A two-wheeled drive bogie swivels freely under a vehicle and also rocks a little. One piece on its swivel shaft must end both motions. Datum: the swivel axis, heights from the floor.
- It sits on a flat of the shaft, 30 mm from the axis and 36 mm wide, with two M6 threads at ±11 across, 140 high.
- At 90° of swivel either way, a 12 mm dowel that hangs down to 137 must meet its inner face, 50 mm to one side of the piece's middle.
- The tyres can press it against a dowel with 2,400 N.
- Two rubber buffers with 10 mm M4 studs hang below it, at ±60 across and 42 from the axis, their tops at 132.
- The housing above ends at 155.
- 240 a year, under the vehicle, in dust.

Both stops can share one straight bar: its inner face meets the dowels, and its underside carries the buffers. I saw it from 20 × 16 mm C45, 144 mm long, then drill, tap and blacken it.

Centred on the screws at 140, the 16 mm height reaches from 132 to 148. The bar overlaps the dowels by 11 mm and stays 7 mm below the housing. Its ends run 12 mm past the buffers' centres.

The weak section is at a screw hole. There 2,400 N × 39 mm = 94 N m bends what a 6.6 mm hole leaves of the bar, 627 mm³, with 150 MPa. C45 bears that with room for a knock.

The M4 threads go right through, 2 mm outside the bar's middle, where the buffers belong.

The model, in build123d:

```python
"""Stop bar. The origin is the bar's middle, 40 mm from the swivel axis and 140 mm above the floor; +y points away from the axis, +z up."""

from build123d import *

FOOT_FLAT = 30
STOP_BAR = (144, 20, 16)
STOP_SCREW_X = 11
BUFFER_X = 60
BUFFER_Y = 42
CLEAR = {3: 3.4, 4: 4.5, 5: 5.5, 6: 6.6, 8: 9, 10: 11, 12: 13}
HANGING = (Align.CENTER, Align.CENTER, Align.MAX)


def pair(x, y=0):
    return [(-x, y), (x, y)]


def at(points, z=0):
    return [Pos(x, y, z) for x, y in points]


def facing(origin, normal, x=None):
    return Plane(origin=origin, x_dir=x, z_dir=normal).location


def bore(d, depth, places):
    with Locations(*places):
        Cylinder(d / 2, depth, align=HANGING, mode=Mode.SUBTRACT)


STOP_BAR_HOLES = [facing((x, STOP_BAR[1] / 2, 0), (0, 1, 0)) for x, _ in pair(STOP_SCREW_X)]
STOP_BAR_BUFFERS = pair(BUFFER_X, BUFFER_Y - FOOT_FLAT - STOP_BAR[1] / 2)

with BuildPart() as bar:
    Box(*STOP_BAR)
    bore(CLEAR[6], STOP_BAR[1], STOP_BAR_HOLES)
    bore(4, STOP_BAR[2], at(STOP_BAR_BUFFERS, STOP_BAR[2] / 2))

result = bar.part
```
